The lower housing of a studio microphone holds a 46.6 mm circuit board, 1.6 mm thick, and screens it; the rest of the microphone weighs 320 g and the limit is 500 g. From below, a spigot with a 25 mm shoulder screws in by an M22 × 1 stub 7.5 mm long; the board lies across the axis under a plastic deck whose rim ends 10.6 mm above the board's underside, and three M2 screws at 20.5 mm radius go 3.4 mm past that underside. A basket collar with a 53 mm bore laps 11 mm over the top and takes three radial M2 screws, 5 mm above its lower edge. All these screws stand at 105, 210 and 330 degrees, so that things fit one way only; 4,000 a year.

At most 180 g is left for this housing. Turned from aluminium 6061 it weighs 119 g; brass would make it 375 g.

It is a cup, 53 mm across and 48 mm high. A 47 mm bore takes the board with 0.2 mm all round, and a step 11 mm below the rim seats it, so the deck's rim ends 0.4 mm under the cup's. The step is 5.5 mm wide, with M2 threads tapped 4.5 mm deep in holes 6 mm deep. Below it a plain 36 mm well leaves room for the leads.

Outside, the top 11 mm is turned to 52.9 mm for the collar. The wall there is 2.95 mm, enough for the radial M2 threads.

At the foot a cone runs down to the neck and leaves 3.4 mm at the well's corner. The neck is threaded through its 8 mm for the spigot. A shallow band runs round above the cone.

CAD program (FreeCAD, mm):

```python
"""Body."""

import FreeCAD as App
import Part
from FreeCAD import Vector
from math import cos, radians, sin

COLLAR_LAP = 11
SCREW_ANGLES = (105, 210, 330)
COLLAR_SCREW_Z = 5
BODY_D, BODY_H, NECK_D, NECK_H, CONE_D, CONE_TOP = 53, 48, 26, 2, 32, 10.5
BAND_FROM, BAND_TO, BAND_DEEP = 12.5, 15.5, 0.5
BODY_BORE, STEP_Z, WELL_D, WELL_Z, SEAT_PLAY = 47, 37, 36, 8, 0.1
STUB_D = 22
BOARD_SCREW_R = 20.5
BOARD_TAP = 4.5
BOARD_DRILL = 6
TAP_DRILL = {1.6: 1.25, 2: 1.6, 5: 4.2}
EDGE = 0.4


def revolved(*points):
    """A half section, from (radius, height) points, revolved about Z."""
    section = [Vector(x, 0, z) for x, z in points]
    face = Part.Face(Part.makePolygon(section + section[:1]))
    return face.revolve(Vector(0, 0, 0), Vector(0, 0, 1), 360)


def polar(r, angle):
    return r * cos(radians(angle)), r * sin(radians(angle))


def drilled(d, depth):
    """A blind hole below the origin, with the drill's point."""
    down = Vector(0, 0, -1)
    point = Part.makeCone(d / 2, 0, 0.3 * d, Vector(0, 0, -depth), down)
    return Part.makeCylinder(d / 2, depth, Vector(0, 0, 0), down).fuse(point)


r, seat_r, seat_z = BODY_D / 2, (BODY_D - SEAT_PLAY) / 2, BODY_H - COLLAR_LAP
body = revolved((STUB_D / 2, 0), (NECK_D / 2, 0), (NECK_D / 2, NECK_H), (CONE_D / 2, NECK_H), (r, CONE_TOP),
                (r, BAND_FROM), (r - BAND_DEEP, BAND_FROM), (r - BAND_DEEP, BAND_TO), (r, BAND_TO),
                (r, seat_z), (seat_r, seat_z + EDGE), (seat_r, BODY_H - EDGE), (seat_r - EDGE, BODY_H),
                (BODY_BORE / 2 + EDGE, BODY_H), (BODY_BORE / 2, BODY_H - EDGE), (BODY_BORE / 2, STEP_Z),
                (WELL_D / 2, STEP_Z), (WELL_D / 2, WELL_Z), (STUB_D / 2, WELL_Z))

collar_hole = Part.makeCylinder(2 / 2, 4, Vector(r, 0, seat_z + COLLAR_SCREW_Z), Vector(-1, 0, 0))  # M2
board_hole = Part.makeCylinder(2 / 2, BOARD_TAP, Vector(0, 0, 0), Vector(0, 0, -1))  # M2
board_hole = board_hole.fuse(drilled(TAP_DRILL[2], BOARD_DRILL))
for a in SCREW_ANGLES:
    body = body.cut(collar_hole.rotated(Vector(0, 0, 0), Vector(0, 0, 1), a))
    body = body.cut(board_hole.translated(Vector(*polar(BOARD_SCREW_R, a), STEP_Z)))

result = body
Part.show(result)
```
